A slide-in battery pack for a toy quadcopter has a case in two halves. This lower one carries the cell and runs on the craft's floor. Datum: the case's front end on the centre line, with heights from the split.

- Cell: 37 x 16 x 6.5 mm, from x 6.8, underside at -3.6.
- Protection board: 18.6 x 7 x 0.8 mm, upright across the case at x 3.8, centred on the split. A mating shroud, 6.3 x 3.7 mm, enters from the front round its socket.
- Tunnel: 21.6 mm wide, floor at -4.8. From x 29 to the tail the floor falls away at 0.55°.
- Upper half: four barbs, 3.8 mm long, centred at x 12 and 39.7. They stand out to 9.9 mm from the centre line, with their catching faces at +2.65.
- The craft's belly ends near x 50. A notch 8 mm wide, from x 43.5 back, admits a fingernail, which must draw the pack out against about 5 N.
- 200,000 a year; two mould side actions at most.

The upper half snaps on, so this half needs sides that give a little, and I mould it in PA6 with 1.1 mm walls. The case is 21.2 mm wide, which leaves 0.2 mm a side in the tunnel.

Four tabs, 8.4 mm long, rise from the side walls. Each has a window 4 x 1.5 mm for a barb, with 0.15 mm to spare above it, so the barb drops in even if the halves are 0.1 mm off. A slide on each side of the mould forms the windows.

Ribs hold the protection board upright and back the cell. The front opening is 7.1 mm wide and clears the shroud by 0.4 mm all round.

A lip 7 mm wide and 1.2 mm thick hangs 1.5 mm below the rear for the fingernail. With 5 N at its tip the root sees 5 x 1.5 / (7 x 1.2² / 6) = 4.5 MPa. Two heels, 0.2 mm high, make up for the falling floor: they leave 0.06 to 0.09 mm under the tail instead of up to 0.29 mm, so it rattles less.

The part in CadQuery (millimetres):

```python
"""Battery bottom, in the craft's coordinates: the case's front end is at x -13 and the split at z 14.6."""

import math
import cadquery as cq

HULL = 1.1
GAP = 0.1
BEYOND = 40  # where a cut runs out of the body
PACK_FRONT, PACK_NOSE = -13, (1.2, 0.7)  # with its lead-in, long and high
PACK_HALF = 10.6
PACK_MID_WALL = PACK_HALF - 0.6
PACK = [(PACK_FRONT, PACK_HALF, 1.4), (36.6, PACK_HALF, 1.4), (37.6, 3, 20)]
PACK_LOW, PACK_SEAM, PACK_HIGH = 9.9, 14.6, 19.2
TAB_XS = (-1, 26.7)
TAB_LENGTH = 8.4
TAB_WINDOW = (4, 15.9, 17.4)  # length, from z, to z
GRIP_HALF, GRIP_BACK, GRIP_T, GRIP_H = 3.5, 37.4, 1.2, 1.5  # the lip hangs below the case
HEEL_X, HEEL_Y, HEEL_H = (31.5, 33, 35.5), (7.2, 8.8), 0.2  # two heels make up for the draft of the tunnel's floor
CELL, CELL_X, CELL_RIB_Y = (37, 16, 6.5), -6.2, 5.5  # pouch cell 651637, with 0.6 to swell into
GUARD_X = -9.2
GUARD_RIB_Y = 8.5
SOCKET = (3.7, 5.1, 2.5)
SHROUD_T = 0.5
SHROUD_PLAY = 0.4
BOARD_T = 0.8


def lean(height, degrees):
    return abs(height) * math.tan(math.radians(degrees))


def outline(z, by=0):
    """The case's outline at height z, moved inward by so much; its corners stay concentric."""
    points = [*PACK, *((x, -y, r) for x, y, r in reversed(PACK))]
    corners = [cq.Vector(x, y, z) for x, y, _ in points]
    arcs = []
    for k, here in enumerate(corners):
        u = (here - corners[k - 1]).normalized()
        v = (corners[(k + 1) % len(corners)] - here).normalized()
        m, n = cq.Vector(-u.y, u.x, 0), cq.Vector(-v.y, v.x, 0)  # outward from the two sides
        r = points[k][2]
        centre = here - (m + n) * (r / (1 + m.dot(n)))
        arcs.append([centre + d * (r - by) for d in (m, (m + n).normalized(), n)])
    edges = []
    for arc, following in zip(arcs, arcs[1:] + arcs[:1]):
        edges.append(cq.Edge.makeThreePointArc(*arc))
        edges.append(cq.Edge.makeLine(arc[-1], following[0]))
    return cq.Wire.assembleEdges(edges)


def tub(z, by=0):
    """The case's outline, moved inward by so much, drawn from the seam down to z with its draft."""
    slant = lean(PACK_LOW - PACK_SEAM, 0.6)
    return cq.Workplane(obj=cq.Solid.makeLoft([outline(PACK_SEAM, by), outline(z, by + slant)], True))


def socket_window():
    width, height = (side + 2 * (GAP + SHROUD_T + SHROUD_PLAY) for side in SOCKET[1:])
    return cq.Workplane("XY", origin=(PACK_FRONT, 0, PACK_SEAM)).box(3, width, height)


def pack_half():
    """The lower half of the case, open at the seam, with the window for its socket."""
    floor = PACK_LOW + HULL
    room = tub(floor, HULL).faces("<Z").edges().fillet(0.2)
    nose = (
        cq.Workplane("XZ")
        .polyline([(PACK_FRONT, PACK_LOW), (PACK_FRONT + PACK_NOSE[0], PACK_LOW), (PACK_FRONT, PACK_LOW + PACK_NOSE[1])])
        .close()
        .extrude(BEYOND, both=True)
    )
    # ribs that hold the protection board and back the cell
    guard_ribs = (
        cq.Workplane("XY", origin=(0, 0, floor))
        .pushPoints([
            (x + HULL / 2, side * (GUARD_RIB_Y + PACK_MID_WALL) / 2)
            for side in (1, -1)
            for x in (GUARD_X - GAP - HULL, GUARD_X + BOARD_T + GAP)
        ])
        .rect(HULL, PACK_MID_WALL - GUARD_RIB_Y)
        .extrude(2 * HULL)
    )
    x0, x1 = CELL_X + CELL[0] + 2 * GAP, PACK[1][0] - GAP
    cell_ribs = (
        cq.Workplane("XY", origin=(0, 0, floor))
        .pushPoints([((x0 + x1) / 2, side * (CELL_RIB_Y + HULL / 2)) for side in (1, -1)])
        .rect(x1 - x0, HULL)
        .extrude(2 * HULL)
    )
    return (
        tub(PACK_LOW)
        .faces("<Z").edges().fillet(0.3)
        .cut(room)
        .cut(nose)
        .cut(socket_window())
        .union(guard_ribs)
        .union(cell_ribs)
    )


def make_battery_bottom():
    width, low, high = TAB_WINDOW
    body = pack_half()
    slant = lean(PACK_HIGH - PACK_SEAM, 0.52)
    for x in TAB_XS:
        for side in (1, -1):
            tab = (
                cq.Workplane("XY", origin=(x, side * (PACK_HALF - HULL / 2), PACK_SEAM))
                .rect(TAB_LENGTH, HULL)
                .workplane(offset=PACK_HIGH - PACK_SEAM)
                .rect(TAB_LENGTH - 2 * slant, HULL - 2 * slant)
                .loft(ruled=True)
            )
            body = body.union(tab)
        window = cq.Workplane("XY", origin=(x, 0, (low + high) / 2)).box(width, 2 * BEYOND, high - low)
        body = body.cut(window)
    for y in (HEEL_Y[1], -HEEL_Y[0]):
        heel = (
            cq.Workplane("XZ", origin=(0, y, 0))
            .polyline([(HEEL_X[0], PACK_LOW), (HEEL_X[1], PACK_LOW - HEEL_H), (HEEL_X[2], PACK_LOW - HEEL_H), (HEEL_X[2], PACK_LOW)])
            .close()
            .extrude(HEEL_Y[1] - HEEL_Y[0])
        )
        body = body.union(heel)
    # the lip: a fingernail in the belly's notch hooks its front face
    lip = (
        cq.Workplane("XY", origin=(GRIP_BACK - GRIP_T / 2, 0, PACK_LOW - GRIP_H))
        .rect(GRIP_T, 2 * GRIP_HALF)
        .extrude(GRIP_H + HULL / 2)
        .edges("|Z").fillet(0.5)
        .faces("<Z").edges().fillet(0.2)
    )
    return body.union(lip)


result = make_battery_bottom()
```
